Our drone's blow-moulded HDPE tank has a 3.5 mm floor, too thin to hold a pump. Design the fitting that carries one pump under it, leakproof, with the pump removable from below.

Measure down from the tank's underside, about the centre of a 20.5 mm hole in it. The pump's inlet is a 20 mm spigot that steps out to 23 mm at a depth of 8 mm. An O-ring of 20 × 2 mm sits on the spigot above that step. A strainer 19.4 mm across goes in with it. The pump's two ears come to rest 12 mm down; M4 screws through them are 64 mm apart, on a line 30° off the tank's pinch-off seam. The seam runs 24 mm from the centre and must stay clear.

The pump weighs about half a kilo, and the drone lands hard at times. Pesticide on both sides. 40,000 a year.

The surest joint to an HDPE tank is a weld, so the port is moulded in HDPE too and hot-plate welded by a 40 mm flange, 3 mm thick. The weld squeezes a bead of about 1 mm inward, and in a plain bore that would keep the pump out: the spigot passes there with only 0.2 mm to spare a side. So the bore opens to 24 mm over its top 2.5 mm. The bead starts 2 mm from the spigot there, and stays 1 mm clear of it. The hot plate has a 24 mm hole too, so that it doesn't melt the rim of the tank's own hole.

The pump's O-ring seals radially, so the seal doesn't depend on how tight the screws are. The lower bore is 23.2 mm. That leaves 1.6 mm round the spigot for the 2 mm ring, a squeeze of 20%. The bore steps in to about 20.4 mm, 5 mm below the tank, which keeps the ring in place and still lets the strainer through. A chamfer at the mouth leads the ring in.

HDPE creeps under a screw, so each ear has a 5.6 mm hole for a heat-set M4 insert. A web 3 mm thick joins the ears to the body and takes the pump's weight in a hard landing.

The ears reach 22 mm toward the seam, so they stay 2 mm clear of it.

The model, in CadQuery:

```python
"""Pump port. Its flange is hot-plate welded under the tank. The pump, strainer and all, is pushed in from below.
z runs up from the port's lower end, 12 mm below the tank's underside. The tank's seam runs along y, at x = 24."""

from math import cos, radians, sin, tan
import cadquery as cq

PORT_L = 12
PORT_D = 20
PORT_BORE = 23.2
PORT_STEP = (4, 7)
BEAD_D, BEAD_H = 24, 2.5  # a recess in the top takes the weld's bead; the hot plate has a hole of the same width
INSERT_D = 5.6
SCREW_R, turn = 32, 120
PORT_SCREWS = [(SCREW_R * cos(radians(a)), SCREW_R * sin(radians(a))) for a in (turn, turn + 180)]


def turned(*corners):
    """Corners (radius, z) revolved about z."""
    return cq.Workplane("XZ").polyline(corners).close().revolve(360, (0, 0, 0), (0, 1, 0))


def round_bar(at, along, d, length, draft):
    """A boss, pin or cored hole that narrows by the draft on its way."""
    return cq.Solid.makeCone(d / 2, d / 2 - length * tan(radians(draft)), length, cq.Vector(*at), cq.Vector(*along))


bore, under = PORT_BORE / 2, PORT_L - 3

port = turned((0, 0), (14.6, 0), (14.8, under), (19.9, under), (20, PORT_L), (0, PORT_L))
for width, to in ((11, under), (3, 2)):
    port = port.union(
        cq.Workplane("XY")
        .workplane(offset=-PORT_L, invert=True)
        .rect(2 * SCREW_R, width)
        .extrude(PORT_L - to, taper=1)
        .rotate((0, 0, 0), (0, 0, 1), turn)
    )
for x, y in PORT_SCREWS:
    port = port.union(cq.Workplane(obj=round_bar((x, y, PORT_L), (0, 0, -1), 11.6, PORT_L, 1)))

port = port.cut(
    turned(
        (0, 0),
        (bore + 0.6, 0),
        (bore + 0.05, 1.5),
        (bore, PORT_STEP[1]),
        (PORT_D / 2 + 0.2, PORT_STEP[1]),
        (PORT_D / 2 + 0.15, PORT_L - BEAD_H),
        (BEAD_D / 2 - 0.1, PORT_L - BEAD_H),
        (BEAD_D / 2, PORT_L),
        (0, PORT_L),
    )
)
for x, y in PORT_SCREWS:
    port = port.cut(cq.Workplane(obj=round_bar((x, y, 0), (0, 0, 1), INSERT_D, PORT_L - 2, 0.5)))

result = port
```
